A motor pinion with 21 teeth, module 1, must drive the thin shaft that turns a robot's tool flange. The centres are 68 mm apart; the motor is slid toward the wheel until the play is out, and then tightened. Design the wheel on the shaft.

Count from the shaft's rear end. The shaft is 10 mm thick up to a shoulder at 16. The pinion's teeth span 13 to 25. The shaft runs inside a tube, and the tube's end carries a 25 × 37 × 7 ball bearing at 17 to 24; the wheel has to keep shaft and tube concentric through it.

Room is tight. From 0 to 10 another gear's rim comes within 38.5 mm of the axis, and the next hub starts at 26. Peak torque is 3.6 N m, speed up to 1,000 rpm, in oil. 300 a year.

Centres of 68 mm with a 21-tooth pinion give 115 teeth, 117 mm over the tips. The peak tooth force is only 3.6 / 0.0575 = 63 N, so hardening after cutting is not needed: the wheel is turned from 42CrMo4 bar at 30 HRC and finish-hobbed, which spares it the distortion.

The shape follows the neighbours. The 10 mm wide rim lies at 14 to 24, past the other gear. Behind it only a slim hub, 20 mm and then 46 mm across, runs back to the shaft's end. The front is bored to 37 mm, so the bearing sits inside the wheel and takes no extra length.

The 10 mm bore is ground 0.015 under size for a press fit, and a 3 × 3 × 12 key carries the torque. Six 25 mm holes lighten the web and leave 3.7 mm under the tooth roots.

The part in FreeCAD (millimetres):

```python
"""Wheel 6. It lies along z, and the shaft's rear end, from which the brief counts, is at z = 78."""

import math
import FreeCAD as App
import Part
from FreeCAD import Vector

ORIGIN = Vector(0, 0, 0)
Z = Vector(0, 0, 1)
TIGHT = 0.015
SHAFT_END_D = 10
SHAFT_END = 78
TUBE_BEARING = 95
KEY_WIDTH, KEY_IN_HUB = 3, 1.4
MODULE, TEETH, GEAR_START, GEAR_END = 1, 115, 92, 102
BACKLASH = 0.01  # backlash: of the module, off each gear
TIP_D = MODULE * (TEETH + 2)


def polar(radius, angle, level=0):
    return Vector(radius * math.cos(math.radians(angle)), radius * math.sin(math.radians(angle)), level)


def circle_of(d, count, start=0, level=0):
    return [polar(d / 2, start + k * 360 / count, level) for k in range(count)]


def stepped(start, outside, inside, lead):
    """The profile of a turned piece from runs of (diameter, up to level), with a lead-in on every outer corner."""
    def run(steps):
        levels = [start] + [level for _, level in steps]
        return [Vector(d / 2, 0, z) for (d, _), a, b in zip(steps, levels, levels[1:]) for z in (a, b)]
    corners = run(outside) + run(inside)[::-1]
    profile = []
    for k, p in enumerate(corners):
        before, after = p - corners[k - 1], corners[(k + 1) % len(corners)] - p
        convex = before.x * after.z - before.z * after.x > 0
        if convex and min(before.Length, after.Length) > 2.2 * lead:
            profile += [p - before * (lead / before.Length), p + after * (lead / after.Length)]
        else:
            profile.append(p)
    return profile


def gap_side(module, teeth, root, tip, backlash, level):
    """Points on one flank of an involute gap that lies on the x axis, from the root outward."""
    pitch, angle = module * teeth / 2, math.radians(20)
    base = pitch * math.cos(angle)

    def involute(a):
        return math.tan(a) - a

    half = (math.pi / 2 + backlash) / teeth - involute(angle)
    low, high = pitch - module * root, pitch + module * tip
    radii = [low, 0.6 * low + 0.4 * high, high]
    return [polar(r, math.degrees(half + involute(math.acos(base / r))), level) for r in radii]


def gap_face(side):
    other = [Vector(p.x, -p.y, p.z) for p in side]
    return Part.Face(Part.Wire([
        Part.Arc(*side).toShape(),
        Part.LineSegment(side[-1], other[-1]).toShape(),
        Part.Arc(*other[::-1]).toShape(),
        Part.LineSegment(other[0], side[0]).toShape(),
    ]))


profile = stepped(
    SHAFT_END,
    [(20, GEAR_START - 3), (46, GEAR_START), (TIP_D, GEAR_END)],
    [(SHAFT_END_D - TIGHT, TUBE_BEARING - 1), (33, TUBE_BEARING), (37, GEAR_END)],
    0.3,
)
part = Part.Face(Part.makePolygon(profile + profile[:1])).revolve(ORIGIN, Z, 360)
# the seam lies in a tooth gap and in the keyway
part = part.rotated(ORIGIN, Z, 180 / TEETH)

# lightening holes
holes = [Part.makeCylinder(25 / 2, GEAR_END - GEAR_START, p) for p in circle_of(80, 6, 30, GEAR_START)]
part = part.cut(holes)

# keyway
keyway = Part.makeBox(SHAFT_END_D / 2 + KEY_IN_HUB, KEY_WIDTH, GEAR_END - GEAR_START + 60,
                      Vector(0, -KEY_WIDTH / 2, GEAR_START - 30))
part = part.cut(keyway)

# Cuts the gaps; a tooth stays on +x.
gap = gap_face(gap_side(MODULE, TEETH, 1.25, 1.4, BACKLASH, GEAR_START)).extrude(Vector(0, 0, GEAR_END - GEAR_START))
part = part.cut([gap.rotated(ORIGIN, Z, (k + 0.5) * 360 / TEETH) for k in range(TEETH)])

result = part
Part.show(result)
```
